- Four of these hold a loose-standing kitchen slicer on the counter while a cook pushes its slide.
- Above: a flat boss 18 mm across, with an M6 threaded hole 11 mm deep.
- Height from counter to boss: 33 mm, so that a pan fits under the outlet.
- Load on one foot: up to 100 N down and 60 N sideways. It should grip, not slide.
- Wet counter, tomato juice, kitchen fat, rinsing at 82 °C.
- Fitted by hand, without tools.
- 6,000 a year.

Grip and kitchen fat together point to nitrile rubber. A plain rubber post 33 mm high would lean under 60 N, so an M6 x 30 hexagon screw is moulded in, head down. It stiffens the foot and is also its stud: the head's underside lies 12 mm above the counter, and 9 mm of thread stand out at the top for the 11 mm hole.

There are 8 mm of rubber under the head. The body is 21 mm across at its widest, 10.5 mm up, which leaves over 4 mm round the head's corners. Below that ring the tip is a half ball.

The mould parts at the widest ring. Above it the foot narrows to 17.6 mm and opens again to 18 mm at the boss. That undercut is only 0.2 mm a side, and rubber strips over it.

The part in FreeCAD (millimetres):

```python
"""Foot."""

import math

import FreeCAD as App
import Part
from FreeCAD import Vector

M6 = 6
FOOT_H, FOOT_BALL_R, FOOT_WAIST_R, FOOT_WAIST_Z, FOOT_TOP_R = 33, 10.5, 8.8, 21, 9
FOOT_SCREW_L, FOOT_SCREW_Z = 30, 12  # moulded in, head down: it stiffens the foot and is its stud


def tangent_arc(start, tangent, end):
    """Arc in the XZ plane that leaves start along tangent, less than half a turn."""
    normal = tangent.cross(Vector(0, 1, 0)).normalize()
    chord = end - start
    centre = start + normal * (chord.Length ** 2 / (2 * chord.dot(normal)))
    radius = (start - centre).Length
    middle = centre + ((start + end) * 0.5 - centre).normalize() * radius
    return Part.Arc(start, middle, end)


def foot_body():
    s = FOOT_BALL_R * math.sqrt(0.5)
    bottom = Vector(0, 0, 0)
    top = Vector(0, 0, FOOT_H)
    rim = Vector(FOOT_TOP_R, 0, FOOT_H)
    waist = Vector(FOOT_WAIST_R, 0, FOOT_WAIST_Z)
    ball = Vector(FOOT_BALL_R, 0, FOOT_BALL_R)
    profile = [
        Part.LineSegment(bottom, top),
        Part.LineSegment(top, rim),
        Part.LineSegment(rim, waist),
        tangent_arc(waist, waist - rim, ball),
        Part.Arc(ball, Vector(s, 0, FOOT_BALL_R - s), bottom),
    ]
    face = Part.Face(Part.Wire([curve.toShape() for curve in profile]))
    return face.revolve(Vector(0, 0, 0), Vector(0, 0, 1), 360)


def make_hex_bolt(d, length, across_flats):
    head = Part.makeCylinder(0.59 * across_flats, 4)
    rims = [e for e in head.Edges if isinstance(e.Curve, Part.Circle)]
    head = head.makeChamfer(0.09 * across_flats, rims)
    # turn the seam to the middle of a flat, so that it splits no corner
    head = head.rotated(Vector(0, 0, 0), Vector(0, 0, 1), 90)

    corner_r = across_flats / math.cos(math.pi / 6) / 2
    corners = [
        Vector(corner_r * math.cos(i * math.pi / 3), corner_r * math.sin(i * math.pi / 3), 0)
        for i in range(6)
    ]
    hexagon = Part.Face(Part.makePolygon(corners + corners[:1])).extrude(Vector(0, 0, 4))
    shank = Part.makeCylinder(d / 2, length, Vector(0, 0, 0), Vector(0, 0, -1))
    return head.common(hexagon).fuse(shank)


def make_foot_screw():
    return make_hex_bolt(M6, FOOT_SCREW_L, 10)


screw = make_foot_screw().rotated(Vector(0, 0, 0), Vector(1, 0, 0), 180)
screw = screw.translated(Vector(0, 0, FOOT_SCREW_Z))

result = foot_body().cut(screw)
Part.show(result)
```
